Please design the short arm between two swivels of a solder-wire guide. The datum is the first swivel's axis, at the arm's back face. There a fixed post has a 3.97 mm journal, 4.5 mm long, with a groove 1.8 mm wide and 2.9 mm across at mid-length. An M2.5 × 4 screw with a 1.5 mm dog point, 0.7 mm long, locks the arm in that groove.

The second axis is parallel, 18 mm away. The wire holder there bears on the arm's back with a 7.5 mm face and has a 3.97 mm pilot, 1.7 mm long, with an M2 thread. An M2 × 3 cap screw from the front clamps it. Setters turn both swivels often. A hand may push on the far end with 50 N, square to the arm's face. Volume: 400 a year.

The lock screw decides the material. The eye is 8 mm wide round a 4 mm bore, so its wall is 2 mm, of which the screw's thread uses about 1.6 mm. At 0.6 N m the screw pulls about 1.2 kN, some 130 MPa over 9.4 mm² of thread. That is too near the yield of aluminium for a screw that is reset often, so the link is milled from free-cutting steel and nickel-plated.

It is 4.5 mm thick, flush with the journal. The screw hole is at mid-thickness, over the groove, so the dog point keeps the link on when the screw is slackened.

At the other end a 4 mm recess, 1.85 mm deep, takes the pilot with 0.15 mm to spare, so the faces clamp. A counterbore 1.7 mm deep takes most of the M2 head. The weakest section, across the eye's bore and screw hole, bears at most 50 N × 18 mm / 12 mm³ = 75 MPa.

The part in build123d (millimetres):

```python
"""Link."""

from build123d import *

BREAK = 0.3  # broken edges and small lead-ins
CLEAR = {2: 2.2, 2.5: 2.9, 3: 3.4, 4: 4.5}
COUNTERBORE = {2: 4.2, 3: 6, 4: 7.5}
JOURNAL_D = 4
LINK_L = 18
LINK_H = 8
LINK_WAIST = 7
LINK_T = 4.5
LINK_CORNER = 1.5
LINK_END, LINK_BLEND, LINK_SINK = 4, 3, 1.7
PILOT_D = 4
PILOT_DEPTH = 1.85
HIGH = (Align.CENTER, Align.CENTER, Align.MAX)
Y = Vector(0, 1, 0)
Z = Vector(0, 0, 1)


def on(point, outward):
    """The place of a hole or screw on a face that looks outward."""
    return Location(Plane(origin=point, z_dir=outward))


def section(*points):
    """The half section of a round piece, from diameters and heights."""
    with BuildSketch(Plane.XZ) as half:
        Polygon(*[(d / 2, z) for d, z in points], align=None)
    return half.sketch


def round_tool(*points):
    with BuildPart() as tool:
        revolve(section(*points), Axis.Z)
    return tool.part


def bore(d, depth, lead=BREAK):
    """A flat-ended hole down from z = 0, with a lead-in."""
    return round_tool((0, 0), (d + 2 * lead, 0), (d, -lead), (d, -depth), (0, -depth))


def link_outline():
    with BuildSketch() as outline:
        with Locations((-LINK_L / 2, 0)):
            RectangleRounded(LINK_L + 2 * LINK_END, LINK_H, LINK_CORNER)
            with GridLocations(0, LINK_WAIST + 2 * LINK_BLEND, 1, 2):
                SlotCenterToCenter(LINK_L - 2 * LINK_END - LINK_BLEND, 2 * LINK_BLEND, mode=Mode.SUBTRACT)
    return outline.sketch


with BuildPart() as link:
    extrude(link_outline(), LINK_T)
    with Locations(on((0, 0, 0), -Z)):
        add(bore(JOURNAL_D, LINK_T), mode=Mode.SUBTRACT)
    with Locations((-LINK_L, 0, LINK_T)):
        CounterBoreHole(CLEAR[2] / 2, COUNTERBORE[2] / 2, LINK_SINK)
    with Locations(on((-LINK_L, 0, 0), -Z)):
        add(bore(PILOT_D, PILOT_DEPTH), mode=Mode.SUBTRACT)
    with Locations(on((0, LINK_H / 2, LINK_T / 2), Y)):
        Cylinder(2.5 / 2, LINK_H / 2, align=HIGH, mode=Mode.SUBTRACT)

result = link.part
```
